We need the fixed touch panel on top of a pool robot, just behind its hinged hood. Measure x from the robot's middle, y aft, z up from the floor.

The top continues the body skin, which you get as a surface: crown at z 239, reaching about 90 mm to each side and back to about y 130. The lower edge meets the shell along a line from z 209 at y 22 to z 221 at y 125, and is glued to it there. The seam with the hood stands at y 40 above z 230 and slopes forward to y 22 at z 209. The shut hood's edge keeps 0.5 mm ahead of it, and has a notch in its middle, 100 mm wide, that reaches forward to y 16.

A bulkhead faces forward at y 42.6, leaning back 0.6 degrees, with 2.65 mm pilot holes at x ±73, z 209. A 70 x 40 x 8 mm touch display sits underneath, centred at y 69, its top at z 233.8 and tilted 2.5 degrees down aft. It must be read and worked through the panel. Expect sun, chlorine and water on both sides. 20,000 a year.

The display has to shine through, so the panel is tinted polycarbonate, injection moulded in a polished tool. It must be a UV-stabilised grade, or the sun turns it yellow and brittle. Water stands on both sides, so depth puts no load on it and a 2.8 mm skin is enough.

The skin is curved but the display is flat. I leave the panel solid above the display's plane, which gives a flat underside to bond to, tilted with the display. That makes it about 5 mm thick over the middle. The touch keys must be tested through that thickness, and the thick area will need a long hold in the mould to avoid sink marks.

The back wall curls in below its widest line, at about z 228, by over 4 mm outside and over 5 mm inside. The tool's halves part along that line, so the lower one forms the outside and lets go of it; a fine line stays visible round the back. The inside would lock on a plain core, so a row of lifters forms it. They move 8 mm forward while they push the panel up, and the underside, which rises forward, leaves them free to. At a lean of 10 degrees that takes an ejector stroke of 8 / tan 10° = 45 mm. They stay behind the display's rear edge at y 89, so that their marks keep off the bonded face. The screw holes in the ears run fore and aft, across the tool's opening, and a small slide from the front forms each. It draws back 5 mm, clear of the 2.6 mm ear, before the panel is pushed up. The tool is ordered with the lifters and both slides.

Two ears hang below the edge and lie against the bulkhead's front face. Each has a 3.9 mm hole for a 3.5 mm screw, driven from the front, where the open hood gives access. The ears fill the 2.6 mm between the seam's line at y 40 and the bulkhead, so the screws pull them flat. They hold only the front; the glue along the shell holds the back.

CAD program (build123d, mm):

```python
"""Console. The tinted touch panel behind the hood. Its underside is flat where the display is bonded on; two ears lie against the bulkhead."""

import functools
import math
from build123d import *

SKIN = 2.8
LEAST_DRAFT = 0.6
CLEAR = 3.9
BODY_X = 156
SILL_Z = 149.5
SEAM_Y = 40
SEAM_Z = 230
SEAM_FOOT_Y = -28
CONSOLE_SEAM = ((22, 209), (125, 221))
BULKHEAD_Y = 42.6
CONSOLE_SCREWS = (73, 209)
DISPLAY_Y = 69
DISPLAY_Z = 233.8
DISPLAY_TILT = 2.5
FLANK = [
    (-75, 0, (34, 237.5), (62, 234), (85, 227), (101, 214), (110, 196), (113, 177), (114, 160), (122, 147), (140, 147), (165, 147)),
    (-35, 0, (34, 239), (62, 236), (85, 230), (99, 217), (108, 198), (114, 178), (118, 160), (127, 147), (144, 147), (165, 147)),
    (0, 0, (33, 239), (60, 236.5), (81, 232.5), (92, 220), (102, 201), (111, 179), (119, 160), (130, 147), (146, 147), (165, 147)),
    (28, 0, (32, 239), (58, 236.5), (79, 233.5), (86, 221), (95, 202), (106, 180), (117, 160), (131, 147), (146, 147), (165, 147)),
    (43, 10, (31, 239), (57, 236.5), (77, 233.5), (82, 222), (89, 203), (101, 181), (115, 161), (132, 147), (148, 147), (170, 147)),
]
STERN = [
    (46, 26, (31, 239), (56, 236), (76, 233), (79, 222), (82, 204), (97, 183), (114, 162), (133, 149), (160, 148), (190, 145)),
    (47, 42, (32, 239), (58, 235.5), (78, 232), (80, 222), (76, 206), (88, 183), (108, 161), (135, 147), (176, 134), (262, 84)),
    (48, 58, (33, 239), (61, 235), (82, 232), (80, 223), (69, 207), (75, 182), (94, 159), (120, 142), (151, 121), (200, 70)),
    (49, 74, (34, 239), (63, 235), (84, 232), (81, 224), (65, 208), (65, 181), (82, 158), (106, 136), (132, 115), (172, 70)),
    (50, 90, (34, 239), (63, 235), (84, 232), (80, 224), (63, 208), (62, 181), (79, 158), (102, 136), (126, 115), (164, 70)),
]
BOW = [  # they close the surface in front; nothing of them is left in the panel
    (-101, -90, (10, 237), (16, 235), (22, 229), (27, 216), (32, 198), (36, 178), (40, 160), (48, 147), (72, 147), (120, 147)),
    (-100, -50, (14, 237), (24, 235), (32, 229), (39, 216), (45, 198), (50, 178), (56, 160), (68, 147), (95, 147), (190, 147)),
    (-98, -26, (26, 237), (48, 235), (66, 229), (80, 216), (90, 198), (96, 178), (104, 160), (116, 147), (145, 147), (250, 147)),
    (-92, -12, (32, 237), (58, 235), (80, 228), (95, 215), (104, 197), (108, 177), (110, 160), (118, 147), (140, 147), (180, 147)),
]
CUT = Mode.SUBTRACT


def slope(angle):
    return math.tan(math.radians(angle))


def side_plane(x):
    """Sketches on it are in (y, z); it faces +x."""
    return Plane.YZ.offset(x)


def front_plane(y):
    """Sketches on it are in (x, z); it faces -y."""
    return Plane.XZ.offset(-y)


def outline(points, plane=Plane.XY):
    """A closed sketch that faces along its plane. A point's third number rounds that corner."""
    face = Face(Wire.make_polygon([(p[0], p[1], 0) for p in points]))
    for x, y, radius in (p for p in points if len(p) == 3):
        face = face.fillet_2d(radius, [face.vertices().sort_by_distance((x, y, 0))[0]])
    return plane * (face if face.normal_at().Z > 0 else -face)


def peg(at, way, length, diameter, draft=0.0):
    """A boss or a core pin: it narrows along its way by the draft."""
    plane, tip = Plane(at, z_dir=way), diameter / 2 - length * slope(draft)
    return Solid.make_cone(diameter / 2, tip, length, plane) if draft else Solid.make_cylinder(diameter / 2, length, plane)


def slab(x, y, z):
    (x0, x1), (y0, y1), (z0, z1) = sorted(x), sorted(y), sorted(z)
    return Solid.make_box(x1 - x0, y1 - y0, z1 - z0, Plane((x0, y0, z0)))


def whole(half):
    return half.fuse(half.mirror(Plane.YZ)).clean().solid()


def fair(points, u):
    """The point at u (0 to 1) of the cubic B-spline that these control points span."""
    spans = len(points) - 3
    knots = [0, 0, 0, *range(spans + 1), spans, spans, spans]
    t = u * spans
    k = min(int(t), spans - 1)
    run = [Vector(*p) for p in points[k:k + 4]]
    for level in (1, 2, 3):
        for j in range(3, level - 1, -1):
            a = (t - knots[k + j]) / (knots[k + j + 4 - level] - knots[k + j])
            run[j] = run[j - 1] * (1 - a) + run[j] * a
    return run[3]


def meridian(row):
    """A row's control points in space."""
    y, heading, *points = row
    c, s = math.cos(math.radians(heading)), math.sin(math.radians(heading))
    return [(r * c, y + r * s, z) for r, z in ((0, points[0][1]), *points)]


def under(rows, wall, low, high, all_round=False, columns=56, steps=26):
    """The part of a box on the +x side that lies under the surface of these meridians, or a wall's thickness further in."""
    net = [meridian(row) for row in rows]
    skip = 2 if all_round else 0
    if all_round:
        other = [[(-x, y, z) for x, y, z in m] for m in net]
        net = other[3:0:-1] + net + other[-2:-5:-1]
    spans = len(net) - 3
    lines = [[tuple(fair(m, i / steps)) for m in net] for i in range(steps + 1)]
    grid = [[fair(line, (skip + (spans - 2 * skip) * j / columns) / spans) for j in range(columns + 1)] for line in lines]
    sunk = []
    for i, line in enumerate(grid):
        sunk.append([])
        for j, p in enumerate(line):
            along = grid[max(i, 1)][min(j + 1, columns)] - grid[max(i, 1)][max(j - 1, 0)]
            down = grid[min(i + 1, steps)][j] - grid[max(i - 1, 0)][j]
            normal = along.cross(down)
            if abs(p.X) < 1e-6:
                normal = Vector(0, normal.Y, normal.Z)
            sunk[-1].append(p + normal.normalized() * wall - Vector(0.3, 0, 0))
    skin = Face.make_surface_from_array_of_points(sunk, tol=0.05, min_deg=3)
    block = Solid.make_box(*(b - a for a, b in zip(low, high)), Plane(low))
    return min(block.split(skin, keep=Keep.ALL), key=lambda part: part.distance_to((1, (low[1] + high[1]) / 2, low[2] + 1)))


@functools.cache
def canopy(wall=0.0):
    """Half of deck, fairing and console as one smooth body; with a wall, the room inside it."""
    return under((*BOW, *FLANK, *STERN), wall, (0, -210, 76 - wall), (BODY_X + 2, 200, 250), all_round=True, steps=44 if wall else 26)


def seam_run(z, shift):
    """The y of the hood's slanted rear seam at a height."""
    run = (SEAM_Y - SEAM_FOOT_Y) / (SEAM_Z - SILL_Z)
    return SEAM_FOOT_Y + run * (z - SILL_Z) + shift * math.hypot(1, run)


def hood_zone(shift=0.0):
    """What lies above the sill and ahead of the hood's seam."""
    points = [(-230, SILL_Z - shift), (seam_run(SILL_Z - shift, shift), SILL_Z - shift), (seam_run(SEAM_Z, 0) + shift, SEAM_Z - shift / 2), (SEAM_Y + shift, 260), (-230, 260)]
    return Solid.extrude(outline(points, side_plane(-200)), (400, 0, 0))


def console_zone():
    (y0, z0), (y1, z1) = CONSOLE_SEAM
    height = lambda y: z0 + (y - y0) * (z1 - z0) / (y1 - y0)
    return Solid.extrude(outline([(-40, height(-40)), (160, height(160)), (160, 270), (-40, 270)], side_plane(-200)), (400, 0, 0))


DISPLAY = Pos(0, DISPLAY_Y, DISPLAY_Z) * Rot(-DISPLAY_TILT, 0, 0)

x, z = CONSOLE_SCREWS
with BuildPart() as half:
    add(canopy() & console_zone())
    add(hood_zone(), mode=CUT)
    add(canopy(SKIN) & DISPLAY * slab((-1, 120), (-90, 90), (-50, 0)), mode=CUT)  # its back curls in: the tool's lifters form it
    ear = Solid.extrude(outline([(SEAM_Y, z - 6), *((BULKHEAD_Y + up * slope(LEAST_DRAFT), z + up) for up in (-6, 24)), (SEAM_Y, z + 24)], side_plane(x - 5)), (20, 0, 0))
    add(ear & Solid.extrude(outline([(x - 5, z - 6), (x + 5, z - 6), (x + 12.3, z + 3.5), (x + 8.7, z + 12), (x + 4, z + 20.5), (x - 5, z + 24)], front_plane(SEAM_Y)), (0, 5, 0)))
    add(peg((x, SEAM_Y, z), (0, 1, 0), 3, CLEAR), mode=CUT)  # formed by a slide from the front

result = whole(half.part)
```
